At the closed end of a camshaft, a taper roller bearing must be preloaded and the oil kept in. This part does both, and must seal wherever the preload ends up.

It goes into a steel cartridge. Depths from the cartridge's outer face are: M58 × 1.5 thread to 8 mm, a 59 mm relief to 10.6 mm, a 56.4 mm bore to 12 mm, then the 52 mm seat of the bearing's outer ring. That ring's back lies 11 mm deep. The bearing's cage must not be touched; keep clear of everything inside 45 mm diameter for 2 mm beyond the ring's back.

A brass pad from the side, 3 mm across and centred 6 mm deep, presses on the thread to lock the setting. The outer face should end flush, and a fitter turns the part from there. Cam forces push on it with about 550 N besides the preload. We need 300 a year.

A ring screwed into the cartridge sets preload without steps. It is turned from C45 bar, with the thread and the nose on one axis.

The thread runs 6.4 mm in, so the locking pad bears mostly on it. Beyond it a plain 55.8 mm nose reaches the bearing at 11 mm. Between nose and relief there is a radial gap of (59 − 55.8)/2 = 1.6 mm, where a 2 mm O-ring is squeezed by 20%. Since the squeeze is radial, it doesn't change as the ring is screwed in.

The nose's end is recessed 2 mm inside 45 mm diameter, so only its rim pushes on the bearing's outer ring. The 9 mm web left there closes the cartridge. Four 4 mm spanner holes on a 47 mm circle go 5 mm deep and don't pierce it.

CAD program (build123d, mm):

```python
"""Blind ring."""

import math
from build123d import *

LEAD_IN = 0.5
GLAND_DEPTH = 1.6
SPANNER_D = 4
SPANNER_DEPTH = 5
RING_D, RING_CIRCLE, RING_HOLES_AT = 58, 47, 86
RING_L = 11
RING_THREAD_L = 7.5
RELIEF_D = 59
NOSE_D = RELIEF_D - 2 * GLAND_DEPTH  # the thread's relief holds an O-ring, which seals on the ring's nose at any setting
CAGE_ROOM_D, CAGE_ROOM = 45, 2  # the nose bears on the cup alone, clear of a 30205's cage


def section(*points):
    """Half section of a round piece, from (diameter, z) corners."""
    return Face(Wire.make_polygon([(d / 2, 0, z) for d, z in points]))


def point_length(d):
    return d / 2 / math.tan(math.radians(59))


def drilled(d, depth):
    """A blind hole along -z, with the drill's point."""
    return Solid.revolve(section((0, 0), (d, 0), (d, -depth), (0, -depth - point_length(d))), 360, Axis.Z)


start = (RING_D - NOSE_D) / 2 - RING_THREAD_L
with BuildPart() as ring:
    revolve(section((0, 0), (RING_D - 2 * LEAD_IN, 0), (RING_D, -LEAD_IN), (RING_D, start), (NOSE_D, -RING_THREAD_L), (NOSE_D, LEAD_IN - RING_L), (NOSE_D - LEAD_IN, -RING_L),
                    (CAGE_ROOM_D, -RING_L), (CAGE_ROOM_D, CAGE_ROOM - RING_L), (0, CAGE_ROOM - RING_L)), Axis.Z)
    with PolarLocations(RING_CIRCLE / 2, 4, RING_HOLES_AT):
        add(drilled(SPANNER_D, SPANNER_DEPTH), mode=Mode.SUBTRACT)

result = ring.part
```
